- Frames the clear face of a tabletop controller: it covers the joint between face and case, hides the moulding mark on the face's edge, and keeps the face off the table when the controller is laid upside down.
- Datum: the floor of the recess in the case top. The recess is 153.6 x 96.6 mm at its floor, with 30.8 mm corners, is 2.2 mm deep, and widens upward by 1.5° a side.
- The face plate stands in the middle, 147.6 x 90.6 mm with 27.8 mm corners. Its top is level with the case, 2.2 mm above the datum.
- Load: the controller's own 430 g when upside down.
- Wiped with a damp cloth; seen from close by.
- 20,000 a year.

Recess and face leave a 3 mm channel. The rim is 2.6 mm wide at its foot, 153.2 x 96.2 mm outside and 148 x 91 mm inside. That leaves 0.2 mm on each side for paint and for moulding error in three parts.

It stands 2.6 mm high, 0.4 mm above face and case. Laid upside down, the controller rests on the rim and the face touches nothing. Both top edges are rounded at 0.4 mm, so a cloth does not catch.

ABS moulds cleanly in such a thin ring and takes paint well. Both flanks draw in by 1.5° toward the top, so the ring leaves its mould without slides. The gate sits on an edge that the channel hides. It is painted silver, 25 µm thick, and glued to the floor of the recess.

CAD program (FreeCAD, mm):

```python
"""Rim, as it lies in the controller: z = 0 is the table under the feet, and the floor of the recess is at FACE_Z."""

import math

import FreeCAD as App
import Part
from FreeCAD import Vector

CASE_L, CASE_W, CASE_R = 160, 103, 34
DRAFT = 1.5
FACE_Z = 54.4
TOP_Z = 56.6
RIM_INSET, RIM_W, RIM_PROUD = 3.4, 2.6, 0.4


def outline(inset, z):
    """The case's outline, so far inside, at height z."""
    x, y = CASE_L / 2 - CASE_R, CASE_W / 2 - CASE_R
    centres = [Vector(x, y, z), Vector(-x, y, z), Vector(-x, -y, z), Vector(x, -y, z)]
    arcs = [
        Part.makeCircle(CASE_R - inset, c, Vector(0, 0, 1), 90 * i, 90 * (i + 1))
        for i, c in enumerate(centres)
    ]
    edges = []
    for i, arc in enumerate(arcs):
        following = arcs[(i + 1) % 4]
        edges += [arc, Part.makeLine(arc.Vertexes[-1].Point, following.Vertexes[0].Point)]
    return Part.Wire(edges)


def slab(inset, z0, z1, draft=DRAFT):
    """The case's outline, so far inside at z0, drawn in on its way to z1."""
    drawn_in = (z1 - z0) * math.tan(math.radians(draft))
    return Part.makeLoft([outline(inset, z0), outline(inset + drawn_in, z1)], True, True)


rim = slab(RIM_INSET, FACE_Z, TOP_Z + RIM_PROUD)
rim = rim.cut(slab(RIM_INSET + RIM_W, FACE_Z, TOP_Z + RIM_PROUD, -DRAFT))
top_edges = [e for e in rim.Edges if e.BoundBox.ZMin > TOP_Z + RIM_PROUD - 0.01]
rim = rim.makeFillet(RIM_PROUD, top_edges)

result = rim
Part.show(result)
```
